Pallets roll sideways off a carrier on driven rollers. Design the cylinder that they touch.

- Datum: one end of the part. The other is 1,265.5 mm away; a hub with a bearing is welded into the first end, a sprocket with a bearing into the second.
- Bearings are 47 mm in outside diameter and 1,311 mm apart.
- Hub and sprocket have 74 mm shoulders that the part's ends rest against.
- Rollers stand 190.5 mm apart. At worst three carry a 750 kg pallet, spread over 800 mm of each roller's length.
- Guide rings must slide along the outside and clamp anywhere with a screw.
- Dusty, unheated hall; paint would wear off.
- 960 a year.

One roller carries a third of 750 kg, 2.45 kN over 800 mm, which bends it with 0.56 kNm. Standard 76.1 x 3 steel tube takes that at about 46 MPa and sags less than 1.2 mm, so mild steel S235 does.

The size also suits the ends. The 70.1 mm bore leaves room for a hub round the 47 mm bearing, and the outside stands 1 mm proud of the 74 mm shoulders, which gives a corner to weld in.

At 960 a year a stock size matters: the part is one length of tube with two square saw cuts. It stays plain, without holes or steps, so that guide rings slide along it and their screws can grip at any place.

Zinc plating follows after the ends are welded in. It is thin, so the rings still pass, and it stands up to rolling pallets better than paint.

The model, in CadQuery:

```python
"""Roller tube, along z.

z = 0 lies midway between the two bearings. The datum end, which takes the hub, is at z = -659.5, the sprocket's end at z = 606.
"""

import cadquery as cq

DECK_HALF = 670
SIDE_T = 5
DECK_INSIDE = DECK_HALF - SIDE_T
SPROCKET_Y = 606
ROLLER_D = 76.1
ROLLER_WALL = 3
ROLLER_END = DECK_INSIDE - 2.5
HUB_LIP = 3

result = (
    cq.Workplane("XY")
    .workplane(offset=HUB_LIP - ROLLER_END)
    .circle(ROLLER_D / 2)
    .circle(ROLLER_D / 2 - ROLLER_WALL)
    .extrude(SPROCKET_Y + ROLLER_END - HUB_LIP)
)
```
